- Closes one long side of a small robot's welded chassis and carries half of its upper body: 300 N down in a bump.
- Datum: floor level, mid-length, outer face. x runs along the robot, z up.
- Welds to a battery tub, x ±92, underside z 72, and to end plates whose inner faces are at x ±241. Top at z 236.
- Two 140 mm wheels turn in its plane, centres x ±181, z 70. They don't spring.
- A battery 140 wide slides through it, from z 86 to 212 with its socket.
- A 182 × 160 hatch, centred at z 152, is held by M3 at x ±85 and 0 on z 79 and 225, and at x ±85 on z 152.
- A plastic cover is held by M4 at (±141, 212) and (±116, 169).
- The deck is held by M4 from above at x ±105 and ±205, 20 mm inboard.
- Outdoor use; 200 a year.

This part is mostly an outline with holes, so I laser it from 2 mm S235, which welds to the rest of the frame, and give it one bend.

The plate is 184 mm wide at the tub. It then slopes out to two arches at z 168, which leaves 28 mm above the tyres and 19 mm beside them.

The top edge folds inward as a 30 mm flange. It gives the deck's four fixings a seat and stiffens the strip above the battery opening. All four lie outside that opening, so the load goes into the tub's walls, 13 mm from the inner pair, and toward the end plates.

The opening is 150 × 134 mm with 4 mm corners. The battery has 5 mm at each side and 1 mm below. Around it remains a land for the hatch's seal.

Two millimetres is too thin for good threads, so every fixing gets a hole for a pressed-in nut or standoff: 5.4 mm for the cover, 4.2 for the hatch and 7.1 for the deck.

CAD program (build123d, mm):

```python
"""Frame side, drawn as the robot's right one: y = 0 is the robot's middle, so the outer face lies on y = -140 and inboard is +y."""

import math
from build123d import *

CLINCH = {3: (4.2, 6.3, 1.5), 4: (5.4, 7.9, 2), 6: (8.7, 11, 4)}  # self-clinching nuts: hole, body, height
STANDOFF_D = {3: 4.2, 4: 7.1, 5: 7.1}  # the holes of self-clinching standoffs; a self-clinching stud's is its thread's size
FRAME_T = 2
FRAME_X, FRAME_Y, FRAME_TOP, FRAME_ARCH, FRAME_FLANGE = 243, 140, 236, 168, 30
TUB_X, TUB_Z = 92, 72
RAIL_Y = 120
RAIL_SCREW_X = (-205, -105, 105, 205)
COVER_SCREWS = [(s * x, z) for s in (-1, 1) for x, z in ((141, 212), (116, 169))]
DOOR_SCREW_X = 85
DOOR_SCREW_Z = 79
HATCH_OPENING = (150, 134)
HATCH_Z = 152
BELOW = (Align.CENTER, Align.CENTER, Align.MAX)
X = Vector(1, 0, 0)
Y = Vector(0, 1, 0)


def on(point, normal, x=None):
    """A place on a face; its z points out of the face."""
    return Plane(point, x_dir=x, z_dir=normal).location


def both_ways(points):
    """An outline from its half at positive x."""
    return [*points, *[(-x, y) for x, y in reversed(points)]]


def slab(length, width, r, plane=Plane.XY):
    with BuildSketch(plane) as sketch:
        RectangleRounded(length, width, r)
    return sketch.sketch


def bore(d, depth):
    Cylinder(d / 2, depth, align=BELOW, mode=Mode.SUBTRACT)


def folded(facets, out, t, r=None):
    """Sheet of thickness t that lies on these flat polygons and is bent, with inside radius r, where two share an edge. out: the side of the first that the metal lies on."""
    r = r or t
    facets = [[Vector(p) for p in facet] for facet in facets]
    sides = [list(zip(f, f[1:] + f[:1])) for f in facets]
    winding = [sum((p.cross(q) for p, q in s), Vector()).normalized() for s in sides]
    faces = [Face(Wire.make_polygon(f)) for f in facets]
    normals, bends = {0: winding[0] * math.copysign(1, winding[0].dot(Vector(out)))}, []
    for b in range(1, len(facets)):
        a, p, q, same = next((a, p, q, (p - u).length < 0.01) for a in range(b) for p, q in sides[a] for u, v in sides[b]
                             if min((p - u).length + (q - v).length, (p - v).length + (q - u).length) < 0.01)
        along = (q - p).normalized()
        into_a, into_b = winding[a].cross(along), winding[b].cross(along if same else -along)
        axis, angle = into_b.cross(into_a).normalized(), into_b.get_angle(-into_a)
        normals[b] = normals[a].rotate(Axis((0, 0, 0), axis), angle)
        inside = into_b.dot(normals[a]) < 0
        setback = (r if inside else r + t) * math.tan(math.radians(angle / 2))
        for k, into in ((a, into_a), (b, into_b)):  # the bend zone, with a relief at each end
            corners = [p - along * t, q + along * t, q + along * t + into * setback, p - along * t + into * setback]
            faces[k] = max((faces[k] - Face(Wire.make_polygon(corners))).faces(), key=lambda f: f.area)
        bends.append((a, b, p, q, into_a, into_b, setback, axis, angle, -r if inside else r + t))
    solids = [Solid.extrude(face, normals[k] * t) for k, face in enumerate(faces)]
    for a, b, p, q, into_a, into_b, setback, axis, angle, rise in bends:
        along, low, high = (q - p).normalized(), 0, (q - p).length
        for k, into in ((a, into_a), (b, into_b)):
            reach = [(Vector(v) - p).dot(along) for v in faces[k].vertices() if abs((Vector(v) - p).dot(into) - setback) < 1e-4]
            low, high = max(low, min(reach)), min(high, max(reach))
        start, end = p + into_a * setback + along * low, p + into_a * setback + along * high
        cut = Face(Wire.make_polygon([start, end, end + normals[a] * t, start + normals[a] * t]))
        solids.append(Solid.revolve(cut, angle, Axis(start + normals[a] * rise, axis)))
    return solids[0].fuse(*solids[1:], tol=1e-5).clean()


HATCH_AT = on((0, -FRAME_Y, HATCH_Z), -Y, X)
HATCH_HOLES = [(x * DOOR_SCREW_X, z * (HATCH_Z - DOOR_SCREW_Z)) for x, z in ((-1, -1), (1, -1), (0, -1), (-1, 0), (1, 0), (-1, 1), (0, 1), (1, 1))]  # from the hatch's middle

x = FRAME_X - FRAME_T
outline = both_ways([(TUB_X, TUB_Z), (TUB_X, 125), (137, FRAME_ARCH), (x, FRAME_ARCH), (x, FRAME_TOP)])
flange = [(x, -FRAME_Y, FRAME_TOP), (-x, -FRAME_Y, FRAME_TOP), (-x, FRAME_FLANGE - FRAME_Y, FRAME_TOP), (x, FRAME_FLANGE - FRAME_Y, FRAME_TOP)]
with BuildPart() as side:
    add(folded([[(a, -FRAME_Y, z) for a, z in outline], flange], Y, FRAME_T))
    with Locations(*[on((a, -FRAME_Y, z), -Y) for a, z in COVER_SCREWS]):
        bore(CLINCH[4][0], FRAME_T)
    with Locations(*[HATCH_AT * Pos(hole) for hole in HATCH_HOLES]):
        bore(STANDOFF_D[3], FRAME_T)
    with Locations(*[(a, -RAIL_Y, FRAME_TOP) for a in RAIL_SCREW_X]):
        bore(STANDOFF_D[4], FRAME_T)
    extrude(slab(*HATCH_OPENING, 4, Plane(HATCH_AT)), -FRAME_T, mode=Mode.SUBTRACT)  # battery on the left, fuses on the right

result = side.part
```
